- Two of these carry the camera of a small racing quadcopter between two upright posts, one on each side.
- Datum: the post's axis. The post is 4 mm across, knurled, and free to be approached from its top end.
- The camera's flat side lies 1.0 mm from that axis, towards the craft's middle. Its M2 thread, 3.5 mm deep, is 8.2 mm behind the axis and takes an M2 x 4 screw.
- The pilot tilts the camera about that screw from 0 to 40°, and it must then stay put.
- In a fall the camera pulls with 2.6 N on each side. Motor vibration should be softened on its way to the picture.
- 6,000 a year; one shape for left and right would save a tool.

A soft ring that is pushed on needs no fastener at the post, and it also takes some of the vibration. I mould it in TPU. The bore is 3.7 mm on a 4 mm post, so it grips by its own stretch, with 1.75 mm of wall around it.

A lug 1.8 mm thick runs back from the ring, its inner face flat against the camera. The M2 x 4 screw passes it and still has 2.2 mm in the thread, short of the bottom. Tightening it squeezes the lug on the camera, and that friction holds the tilt. Soft plastic creeps, so the screw will need a turn now and then.

The part is 5 mm high and the same above and below its middle, so turned over it serves the other side. The mould parts at that middle, and a side pin forms the screw hole. A 1.5 mm blend strengthens the lug's outer root.

The model, in CadQuery:

```python
"""Camera clip."""

import cadquery as cq

M2_CLEAR = 2.2
POST_D = 4.0
FRONT_POST_X = 10.5
FRONT_POST_Y = -48.0
PIVOT_Y = -39.8
CAMERA_W = 19.0
CLIP_D, CLIP_H, CLIP_GRIP, LUG_T, LUG_END, LUG_BLEND = 7.2, 5.0, 0.3, 1.8, 2.6, 1.5

# The ring is on the post's axis, and the lug's inner face lies on the camera; turned over, it serves the other side
reach, inner = PIVOT_Y - FRONT_POST_Y, CAMERA_W / 2 - FRONT_POST_X
lug = (
    cq.Workplane("XY")
    .box(LUG_T, reach + LUG_END, CLIP_H, centered=(False, False, True))
    .translate((inner, 0, 0))
)
pivot = cq.Workplane("YZ").center(reach, 0).circle(M2_CLEAR / 2).extrude(CLIP_D, both=True)

clip = (
    cq.Workplane("XY")
    .workplane(offset=-CLIP_H / 2)
    .circle(CLIP_D / 2)
    .extrude(CLIP_H)
    .union(lug)
    .edges("|Z")
    .edges(cq.selectors.NearestToPointSelector((inner + LUG_T, CLIP_D / 2, 0)))
    .fillet(LUG_BLEND)
    .faces(">Z")
    .workplane(origin=(0, 0, 0))
    .hole(POST_D - CLIP_GRIP)
    .faces(">Y")
    .edges("|X")
    .chamfer(1.0)
    .cut(pivot)
)

result = clip
```
